- Carries a free-running front wheel and a dummy brake disc on a 1/24 model car.
- All distances run outwards from the kingpin axis.
- Two bearings, 3 mm bore, inner rings 4.2 mm outside; their outer faces lie at -2.1 and 3.7 mm.
- Then a 0.3 mm shim and a 0.5 mm disc, which turns with the axle and must stay on when the wheel is off. The disc's hole is 3.2 mm with flats 2.5 mm apart.
- The wheel has a 3 mm bore with two flats 2.3 mm apart and a hub 2.1 mm thick. Its outer face lies at about 7.15 mm, under an M2 nut 3.5 mm long.
- Knock: 5 N sideways at the foot of a 27 mm tyre. Speed: about 4,100 rpm.
- 600 a year; carpet dust.

A head at the inner end and a clip outside the disc hold everything, so the axle goes in from the inside. The head is 4 mm across, less than the inner ring's 4.2 mm, so it never rubs on the shield. It leaves 0.03 mm of play at the bearing.

A 1.9 mm groove outside the disc takes a standard E-clip. It is the weakest section between wheel and bearings: 5 N at 13.5 mm gives 67.5 / 0.67 = 100 MPa. 42CrMo4 bar, already tempered, carries that easily and needs no further heat treatment; it is nickel-plated.

The flats, 2.3 mm apart, start at 3.9 mm, under the shim and clear of the bearing. One pair drives both disc and wheel.

Beyond the clip 2.05 mm of seat remains, slightly less than the hub, so the nut clamps the wheel and not the shoulder. The M2 end is 3.2 mm long with a 0.85 mm relief. All diameters are turned in one set-up, to keep seat and journal true; the flats are milled.

The part in CadQuery (millimetres):

```python
"""Front axle."""

import cadquery as cq

M2 = 2
PITCH = {M2: 0.4}
RELIEF = 0.85  # length of the groove or plain run-out between a cut thread and its shoulder
FLANGE = 0.6
KNUCKLE_WIDTH = 3
KNUCKLE_FACE = 3.1
AXLE, AXLE_FLATS, AXLE_HEAD, AXLE_THREAD = 3, 2.3, (4, 0.5), 3.2  # the 3 mm seat with two flats takes 1/24 and 1/28 drift wheels
SHIM, DISC, CLIP_GROOVE, CLIP = (4, 0.3), 0.5, 1.9, (4.5, 0.5)
FRONT_SEAT = 4


def thread_end(d, shoulder, tip):
    """The profile of a threaded end, from its shoulder through the relief to the axis at its tip."""
    root = d / 2 - 0.65 * PITCH[d]
    flank = d / 2 - root
    return [
        (root, shoulder),
        (root, shoulder + RELIEF),
        (d / 2, shoulder + RELIEF),
        (d / 2, tip - flank),
        (root, tip),
        (0, tip),
    ]


def make_front_axle():
    r = AXLE / 2
    under = -KNUCKLE_WIDTH / 2 - FLANGE - 0.03
    disc_start = KNUCKLE_FACE + FLANGE + SHIM[1]
    groove = disc_start + DISC + 0.05 - 0.02
    shoulder = KNUCKLE_FACE + FRONT_SEAT

    profile = [
        (0, under - AXLE_HEAD[1]),
        (AXLE_HEAD[0] / 2, under - AXLE_HEAD[1]),
        (AXLE_HEAD[0] / 2, under),
        (r, under),
        (r, groove),
        (CLIP_GROOVE / 2, groove),
        (CLIP_GROOVE / 2, groove + CLIP[1] + 0.05),
        (r, groove + CLIP[1] + 0.05),
        (r, shoulder),
        *thread_end(M2, shoulder, shoulder + AXLE_THREAD),
    ]
    axle = cq.Workplane("XZ").polyline(profile).close().revolve(360, (0, 0), (0, 1))

    flats_start = disc_start - 0.1
    depth = 2 - AXLE_FLATS / 2
    middle = AXLE_FLATS / 2 + depth / 2
    flats = (
        cq.Workplane("XY")
        .workplane(offset=flats_start)
        .pushPoints([(0, middle), (0, -middle)])
        .rect(4, depth)
        .extrude(shoulder - flats_start)
    )
    return axle.cut(flats)


result = make_front_axle()
```
